A toy excavator's bucket hangs on a single pin at the tip of its arm and must stay at any angle it is turned to. The arm's eye is 8.4 mm across and 14 mm wide, and sits in the middle of the bucket. The bucket has 8.1 mm bores on both sides of it, starting 7.25 mm from the middle, and measures 54 mm over its outer faces. The pin is fixed in the outermost 6 mm on each side. Two stock rubber rings, 6 mm bore and 1.5 mm cord, ride on the pin and drag in the eye; a full bucket needs 0.025 Nm. A child may pull the bucket with 90 N. The order is for 2,000 a year.

The rings have to be squeezed enough to drag and not so much that they tear. I turn two grooves to 6 mm diameter, which leaves 1.2 mm to the eye's wall for a 1.5 mm cord, a squeeze of a fifth. I estimate about 0.08 Nm from the pair, three times the need; to be tested. The grooves are 2 mm wide, to give the squeezed rubber room, and 7 mm apart, so each stays 2.5 mm inside the eye.

The pin is 8 mm beech rod, 54 mm long to end flush with the bucket, with chamfered ends. It fits the bucket's bores with 0.1 mm for glue.

The grooves are the weak sections. The pin is glued only at its ends, 42 mm apart, so a 90 N pull spread over the eye bends it by up to about 90 × (42 / 4 − 14 / 8) = 788 Nmm, or 788 / (π × 6³ / 32) = 37 MPa, under half of what beech bears along its grain.

CAD program (CadQuery, mm):

```python
"""Arm pin."""

import cadquery as cq

PIN_CHAMFER = 0.5
RING_BORE = 6
PIN_D = 8
GROOVE_W = 2
GROOVE_PITCH = 7
BUCKET_W = 54


def rod(diameter, length):
    return (
        cq.Workplane("XY")
        .circle(diameter / 2)
        .extrude(length)
        .edges("%CIRCLE")
        .chamfer(PIN_CHAMFER)
    )


grooves = (
    cq.Workplane("XZ")
    .pushPoints([((RING_BORE + PIN_D) / 2, (BUCKET_W + side * GROOVE_PITCH) / 2) for side in (-1, 1)])
    .rect(PIN_D, GROOVE_W)
    .revolve(360, (0, 0, 0), (0, 1, 0))
)

pin = rod(PIN_D, BUCKET_W).cut(grooves)

result = pin
```
